- Carries a 100 W servo motor in a robot arm and lets its toothed belt be tensioned.
- Used in two joints, 4,000 a year. In one it lies on its seats with the motor's side, in the other with the pulley's side.
- Datum: the motor's axis; x points to the driven pulley.
- Motor: 40 square, pilot 30 across and 2.5 high, two M4 screws on a 46 circle at 45° and 225°, put in from the motor's side.
- Seats: two flat lands from 22 to 36 either side of the x axis, each with an M4 thread at x = 12, 27 off the axis.
- Tensioning travel: 1 mm each way along x.
- Belt pull from torque: 27 N running, 80 N at peak.
- Indoors, behind sealed covers.

Both faces serve as seats, so the plate is flat and has nothing standing out on either side. Laser-cut S235 does that cheaply, and zinc keeps it from rusting.

It is 4 mm thick. That covers the motor's 2.5 mm pilot and gives the M4 motor screws five turns of thread, so no nuts are needed on the far side. The laser leaves the middle hole at 28 mm, and it is then bored to 30 H7, since this hole sets where the motor's axis lies. It is bored from the motor's side, so that its 0.5 mm lead-in is where the pilot goes in. On the pulley's side nothing enters, so the bore needs no lead-in there.

The two fixing holes are slots, 4.5 wide and 6.5 long, which gives the 1 mm of travel each way. A washer under each head bridges the slot. Two M4 screws at 3.75 kN hold 2 × 3.75 × 0.15 = 1.1 kN by friction, far over the belt's 80 N.

The outline is 41 × 66 mm: it hugs the motor at one end and widens to the two slots at the other.

The model, in OpenSCAD:

```openscad
// Small motor plate. z = 0 is the motor's side, and z looks to the pulley.

$fn = 96;

eps = 0.5;
lead = 0.5; // lead-in chamfer

// Motor
pilot = 30;
bolt_pcd = 46;
bolt_count = 2;
bolt_m = 4;
bolt_start = 45;

// Plate
thick = 4;
slide = 1;
clear = 4.5;
screws = [[12, 27], [12, -27]];

// x, y, radius of each corner
plate_rim = [[-16, -16, 4.5], [10, -27, 6], [14.5, -27, 6], [14.5, 27, 6], [10, 27, 6], [-16, 16, 4.5]];

module outline(circles) {
    hull()
        for (c = circles)
            translate([c[0], c[1]]) circle(c[2]);
}

module slot(length, width) {
    hull()
        for (x = [-length / 2, length / 2])
            translate([x, 0]) circle(d = width);
}

module plate_blank() {
    difference() {
        outline(plate_rim);
        for (p = screws)
            translate(p) slot(2 * slide, clear);
    }
}

// from the motor's side, so that the lead-in is where the pilot goes in
module motor_pilot() {
    rotate_extrude()
        polygon([
            [0, -lead],
            [pilot / 2 + 2 * lead, -lead],
            [pilot / 2, lead],
            [pilot / 2, thick + eps],
            [0, thick + eps]
        ]);
}

module motor_screws() {
    for (k = [0 : bolt_count - 1])
        rotate(bolt_start + 360 * k / bolt_count)
            translate([bolt_pcd / 2, 0, -eps])
                cylinder(d = bolt_m, h = thick + 2 * eps);
}

difference() {
    linear_extrude(thick) plate_blank();
    motor_pilot();
    motor_screws();
}
```
